Rubber flaps at the front and rear of a mower stop stones that leave the cutting deck. Each flap needs something rigid to hang from, between two chassis side plates whose inner faces are 636 mm apart. The flap is 610 wide, weighs about 1 kg and reaches from 20 to 232 mm above the ground. It is clamped by six M6 bolts at 212 mm height, placed 67, 200 and 292 mm each side of the middle. An equipment box has its underside at 262 mm, and no stone may pass between it and the flap. Wet grass and flying grit are constant; 600 are needed each year.

The job is half hanger, half stone guard. A plain strip of 3 mm S235 does both, cut by laser and welded between the side plates at its full 636 mm length.

Its top edge goes right up to the box's underside at 262, so the 30 mm above the flap is closed by steel. The lower edge is at 192, which leaves 20 mm of metal below the bolt line and lets the rubber lap the bar by 40 mm. The load is only the flap's weight and the blows of stones, so the strip needs no fold. Holes of 6.6 mm suit the M6 bolts. They go right through to nuts, so a torn flap is changed without a thread in the chassis to strip.

The part in FreeCAD (millimetres):

```python
"""Flap bar."""

import FreeCAD as App
import Part
from FreeCAD import Vector

CLEAR = {3: 3.4, 4: 4.5, 5: 5.5, 6: 6.6, 8: 9, 10: 11, 12: 13.5}  # clearance holes
BAY_HALF = 318  # half the width between the side plates
FLAP_BAR_T, FLAP_BAR_LOW, FLAP_BOLT_Z, FLAP_BOLT_Y = 3, 192, 212, (-292, -200, -67, 67, 200, 292)
BOX_FLOOR = 262

bar = Part.makeBox(FLAP_BAR_T, 2 * BAY_HALF, BOX_FLOOR - FLAP_BAR_LOW,
                   Vector(-FLAP_BAR_T / 2, -BAY_HALF, FLAP_BAR_LOW))
holes = [Part.makeCylinder(CLEAR[6] / 2, FLAP_BAR_T + 2,
                           Vector(-FLAP_BAR_T / 2 - 1, y, FLAP_BOLT_Z), Vector(1, 0, 0))
         for y in FLAP_BOLT_Y]
bar = bar.cut(holes)

result = bar
Part.show(result)
```
